Two bulkheads a year are needed to stiffen a rover's box body. Heights count from the floor, widths from the middle.

The side walls' inner faces are at ±232 mm and the deck lies at 180 mm. Each wall sends 4.8 mm pins, reaching 8 mm in, at heights of 36, 84 and 172 mm. From below come pins at ±52 and ±188 mm, also 8 mm in, and 3.5 mm screws at ±4 and ±116 mm, reaching 11 mm in. The floor hangs on these screws. All of them lie in one plane.

On one bulkhead a pivot bracket is bolted with two M4 at ±24 mm, 150.4 mm up. It pushes fore and aft with up to 130 N, but a tube behind it, from wall to wall, takes the thrust. Leads with 9 by 10 mm plugs must pass through low down. Keep it light, and leave kit holes along the top.

Everything enters through the edges, so a flat plate is enough. I rout it from 8 mm ABS, 464 by 180 mm, and drill the edges in a jig. Both bulkheads get the bracket's holes, so there is one piece to make.

Five large windows take out the weight and let leads and plugs through. What remains is set by the fixings:

- The sill is 18 mm high, because the screws' pilots are 13 mm deep.
- The outer posts are 12 mm wide, for pin holes 8.5 mm deep.
- The header is 14 mm high and takes the walls' top pins.

The middle window stops at 134 mm. Above it a solid field 68 mm wide backs the bracket, whose thrust goes on into the tube. Posts of 10 mm separate the windows, and their corners have a 6 mm radius. A row of 4.8 mm holes at 16 mm pitch runs along the header for kit parts.

The model, in build123d:

```python
"""Cross frame: the bulkhead, lying flat. x runs from its middle, y up from the floor (the belly), z through its thickness."""

import math
from functools import cache
from build123d import *

U = 8  # the kit's hole pitch, and the plate's thickness
HOLE = 4.8  # pin hole
RIM, RIM_DEPTH = 6.2, 0.8  # counterbore of a pin hole
WINDOW_R = 1.6
EDGE_DEPTH = 8.5  # of holes in a plate's edge
M4_HOLE = 4.5
TABLE_H = 8
WHEEL_R = 65
BRACKET_TOP = 164
STEER_Z = WHEEL_R + BRACKET_TOP + TABLE_H
SPIGOT_Z = 24
TUBE = 22
FRONT_SLOPE, REAR_SLOPE = 22.5, 20
FRONT_RUN = 464
PIVOT_RUN = 24
APEX_Z = STEER_Z + SPIGOT_Z + FRONT_RUN * math.sin(math.radians(FRONT_SLOPE))
PIVOT_Z = APEX_Z - PIVOT_RUN * math.sin(math.radians(REAR_SLOPE))
LEVER_L = 100
LINK_Z = PIVOT_Z + LEVER_L
BAR_Z = LINK_Z - 5 - TUBE / 2
BODY_W = 480
BELLY_Z = 356
WALL_H = 180
FLOOR_Z, WALL_X = BELLY_Z + U, BODY_W / 2 - U
CROSS_PINS, BELLY_PINS = (36, 84, 172), (-188, -52, 52, 188)  # heights in the walls; places in the belly
BELLY_SCREWS, BELLY_PILOT, BELLY_PILOT_DEPTH = (-116, -4, 4, 116), 2.8, 13  # the belly hangs on these 3.5 mm screws, and its pins locate it
BAR_BOLTS = [(x, BAR_Z - FLOOR_Z) for x in (-24, 24)]
AXES = {"x": Vector(1, 0, 0), "y": Vector(0, 1, 0), "z": Vector(0, 0, 1)}
SIDES = (1, -1)


def across(axis, at):
    return {"x": Plane.YZ.offset(at), "y": Plane.XZ.offset(-at), "z": Plane.XY.offset(at)}[axis]


def spot(axis, at, point):
    return across(axis, at).from_local_coords(tuple(point))


def steps(first, last, pitch=U):
    return [first + k * pitch for k in range(round((last - first) / pitch) + 1)]


def grid(us, vs):
    return [(u, v) for u in us for v in vs]


def prism(axis, start, end, *corners, r=0):
    face = Face(Wire.make_polygon(corners))
    face = face.fillet_2d(r, face.vertices()) if r else face
    return [Solid.extrude(across(axis, start) * face, AXES[axis] * (end - start))]


def rods(axis, start, end, points, d):
    return [Solid.make_cylinder(d / 2, abs(end - start), Plane(spot(axis, min(start, end), p), z_dir=AXES[axis])) for p in points]


def windows(axis, start, end, middles, w, h, r=WINDOW_R):
    (one,) = prism(axis, start, end, (-w / 2, -h / 2), (w / 2, -h / 2), (w / 2, h / 2), (-w / 2, h / 2), r=r)
    return [Pos(spot(axis, 0, m)) * one for m in middles]


def holes(axis, start, end, points, rims=1):
    """Pin holes, counterbored at start (rims=1), at both ends (2) or not at all (0)."""
    depth = abs(end - start)
    mouth = [(RIM / 2, 0), (RIM / 2, RIM_DEPTH), (HOLE / 2, RIM_DEPTH)] if rims else [(HOLE / 2, 0)]
    floor = [(HOLE / 2, depth - RIM_DEPTH), (RIM / 2, depth - RIM_DEPTH), (RIM / 2, depth)] if rims == 2 else [(HOLE / 2, depth)]
    one = turned((0, 0), *mouth, *floor, (0, depth))
    return [Plane(spot(axis, start, p), z_dir=AXES[axis] * (end - start)) * one for p in points]


def turned(*profile):
    """A solid of revolution about z, through (radius, z) corners."""
    return Solid.revolve(Face(Wire.make_polygon([(r, 0, z) for r, z in profile])), 360, Axis.Z)


def both(axis, solids):
    """These features, and their mirror images across the middle."""
    return solids + [s.mirror(across(axis, 0)) for s in solids]


def cut(*features):
    add([s for f in features for s in f], mode=Mode.SUBTRACT)


def edge_holes(belly, screws, sides):
    """In a cross frame's edges, for the pins and screws from the belly, and the pins from each wall."""
    found = holes("y", 0, EDGE_DEPTH, grid(belly, [U / 2]), 0) + rods("y", 0, BELLY_PILOT_DEPTH, grid(screws, [U / 2]), BELLY_PILOT)
    for side, heights in sides.items():
        found += holes("x", side * WALL_X, side * (WALL_X - EDGE_DEPTH), grid(heights, [U / 2]), 0)
    return found


@cache
def make_cross_frame():
    with BuildPart() as frame:
        Box(2 * WALL_X, WALL_H, U, align=(Align.CENTER, Align.MIN, Align.MIN))
        cut(both("x", windows("z", 0, U, [(84, WALL_H / 2 + 2)], 100, 148, 6) + windows("z", 0, U, [(182, WALL_H / 2 + 2)], 76, 148, 6)))
        cut(windows("z", 0, U, [(0, 76)], 48, 116, 6))
        cut(holes("z", 0, U, grid(steps(-216, 216, 16), [WALL_H - 7]), 0), rods("z", 0, U, BAR_BOLTS, M4_HOLE), edge_holes(BELLY_PINS, BELLY_SCREWS, dict.fromkeys(SIDES, CROSS_PINS)))
    return frame.part


result = make_cross_frame()
```
